- Job: a hollow tube that turns with the output of a robot joint, guides the wires through the spinning motor shaft and carries the output's encoder ring.
- Datum: the face of the output flange on which the tube seats; heights run toward the motor.
- Flange: 25 mm bore from 0 to 6. Below the datum the face is clear to 32 mm across: in half of the joints a cable tie mount begins there. The screw heads begin at 67 mm.
- Motor shaft round the tube: 27 mm bore, up to 2,000 rpm. A bearing of 25 mm bore sits in its end, from 114.3 to 118.3.
- Encoder ring: 24 mm bore, 1.5 thick, underside at 123.9 on a shim of about 0.5. It has a 3 mm wide tab pointing inward, and is held by an M24x0.5 nut 2.5 high.
- A bought wire bush for a 21 mm bore goes into each mouth.
- The tube is glued into the flange. For service the two must draw out of the bearing as one, away from the motor.
- Load: the ring and the twist of a few wires. 80 a year.

Almost nothing loads this tube; it has to run true and stay thin. I turn it from drawn 6061 tube, with the far end on a centre because it is 130 mm long with a 2 mm wall.

The outside is 24.98 mm, which slides through the 25 mm bearing with 0.02 play. Everything beyond the bearing must be smaller than that, or the tube could not be drawn out: the neck is 24 mm, threaded M24x0.5. A collar 28 mm across and 1.5 thick stops the tube against the flange, and glue in the flange's bore keeps it from turning there or sliding out.

The shoulder for the ring stands at 123.4, which leaves 0.5 mm for the shim that sets the reading gap. A 3 mm keyway is milled through one side of the neck for the ring's tab, so the ring cannot creep. The bore is 21 mm for the bushes, which leaves 1.5 mm of wall at the neck. The tube is anodised, with the fits masked.

The part in build123d (millimetres):

```python
"""Large output tube. z = 0 is the axis of the joint's branch; the brief's datum, the flange's face, lies at z = -87.3 (j.dish), and z runs toward the motor."""

import math
from collections import namedtuple
from types import SimpleNamespace
from build123d import *

GAP = 0.5
LEAD = 0.5
SEAM_SLANT = 14
CARRIER_RIM = 3
STANDOFF = 15
BOARD = 1.6
READ_HEAD = 0.9
READ_GAP = 0.4
DISC = 1.2
RING_RESERVE = 0.2
OUTPUT_DISC = 1.5
RING_SHIM = 0.5
RING_NUT = 2.5
KEYWAY = 3
TUBE_COLLAR = 1.5
RING_GAP = READ_HEAD + READ_GAP
PRELOAD_ROOM = 1
STAR = 2.2
WASHER = 0.8
CLUTCH_SHIM = 0.2
PIN_HEIGHT = 4.5
Socket = namedtuple("Socket", "name neck spigot grip band wall screw length count cord")
LARGE_SOCKET = Socket("Large", 146, 130, 14, 13.5, 10, 5, 16, 8, 1.5)


def joint_sizes(**given):
    """A joint's levels along z, from the output (below) to the cap; its branch runs along +x at z = 0."""
    j = SimpleNamespace(**given)
    j.mouth = GAP - j.out
    j.output = j.mouth + j.seal[1] + 1.2
    j.face = j.output + j.reducer[0]
    j.seat = j.face + j.reducer[1]
    j.rear = j.seat + j.reducer[2]
    j.lip = j.rear + 2
    j.front = j.lip + PRELOAD_ROOM
    j.web = j.front + j.bearing[2]
    j.motor = j.web + 1
    j.ledge = j.motor + j.stator[2] + 3
    j.deck = j.ledge + CARRIER_RIM
    j.under, j.back = j.ledge - 2, j.ledge - 3
    j.star = j.deck + PIN_HEIGHT - STAR / 2
    j.pack = j.star + STAR + WASHER
    j.clip = j.pack + j.spring[1] + CLUTCH_SHIM
    j.tail = j.bearing[0] - 2
    j.pocket_floor = j.stator[0] / 2 + 3.5
    j.board = j.deck + STANDOFF
    j.motor_ring, j.output_ring = j.board - RING_GAP - DISC, j.board + BOARD + RING_GAP
    j.shaft_end, j.tube_end = j.motor_ring - RING_RESERVE, j.output_ring + OUTPUT_DISC + RING_NUT + LEAD
    j.neck, j.tube_step, j.keyway = j.tube[0] - 1, j.output_ring - RING_SHIM, j.output_ring - RING_SHIM / 2
    j.dish = j.output - j.plate
    j.room = j.d - 2 * j.wall
    j.circle = j.room - 10
    j.boss = j.bearing[1] + 6
    j.brake = j.clutch / 2 + 6.5
    j.leads = max((j.stator[0] + j.stator[1]) / 4, j.brake + 4)
    j.seam = j.socket.neck / 2 + 2.5 - j.d / 2 * math.tan(math.radians(SEAM_SLANT))
    j.cap_seat = j.ledge - 2 * j.cap_screw[0] + j.cap_screw[1]
    return j


LARGE = joint_sizes(name="Large", size=32, d=150, out=87, branch=89, cap=85, cap_edge=12, blend=10, wall=4.5, socket=LARGE_SOCKET, pocket=56,
                    seal=(142, 6), reducer=(7, 22, 12), reducer_d=140, pilot=110, ring=104, fixed_screws=(130, 5, 30, 12), output_screws=(80, 8, 16, 8), plate=8,
                    stator=(115, 70, 40), bearing=(40, 52, 7), tube=(25, 21), tube_bearing=(25, 32, 4), disc=44.5, pole=2, carrier_play=0.1,
                    cap_screw=(4, 50), cap_angles=(30, 90, 150, 210, 270, 330), post_angles=(60, 180, 300), brake_angle=120, clutch=53, spring=(1.1, 1.4, 2.45), preload=(6, 1.7), bridge=(36, -34, 90))
CUT = Mode.SUBTRACT


def chamfered(*corners):
    """The points of a profile; a third number breaks that corner."""
    points = []
    for a, b, c in zip(corners[-1:] + corners, corners, corners[1:] + corners[:1]):
        points += [tuple(b[i] + (n[i] - b[i]) * b[2] / math.dist(n[:2], b[:2]) for i in (0, 1)) for n in (a, c)] if len(b) > 2 else [b]
    return points


def outline(corners, plane=Plane.XY):
    """A face inside these corners; a third number rounds that corner."""
    corners, marks = list(corners), []
    for a, b, c in zip(corners[-1:] + corners, corners, corners[1:] + corners[:1]):
        p = Vector(b[:2])
        u, v = (Vector(a[:2]) - p).normalized(), (Vector(c[:2]) - p).normalized()
        half = math.radians(u.get_angle(v)) / 2
        marks.append([p + u * (b[2] / math.tan(half)), p + (u + v).normalized() * (b[2] / math.sin(half) - b[2]), p + v * (b[2] / math.tan(half))] if len(b) > 2 else [p])
    edges = []
    for here, following in zip(marks, marks[1:] + marks[:1]):
        edges += [Edge.make_three_point_arc(*here)] if len(here) > 1 else []
        edges.append(Edge.make_line(here[-1], following[0]))
    return plane * Face(Wire(edges))


def turned(profile):
    """The half section (radius, z) of a round piece."""
    return outline(profile, Plane.XZ)


def block(x0, x1, y0, y1, z0, z1):
    return Solid.make_box(abs(x1 - x0), abs(y1 - y0), abs(z1 - z0), Plane((min(x0, x1), min(y0, y1), min(z0, z1))))


def tube_profile(j):
    """Turns with the output, carries its encoder ring on a threaded neck, and keeps the wires off the rotor"""
    r, neck, bore = (j.tube[0] - 0.02) / 2, j.neck / 2, j.tube[1] / 2
    return chamfered((bore, j.dish - TUBE_COLLAR, LEAD), (r + 1.5, j.dish - TUBE_COLLAR), (r + 1.5, j.dish), (r, j.dish), (r, j.tube_step, 0.1), (neck, j.tube_step),
                     (neck, j.tube_end, 0.3), (bore, j.tube_end, 0.3))


j = LARGE

with BuildPart() as part:
    revolve(turned(tube_profile(j)), Axis.Z)
    add(block(0, j.d, -KEYWAY / 2, KEYWAY / 2, j.keyway, j.cap), mode=CUT)

result = part.part
```
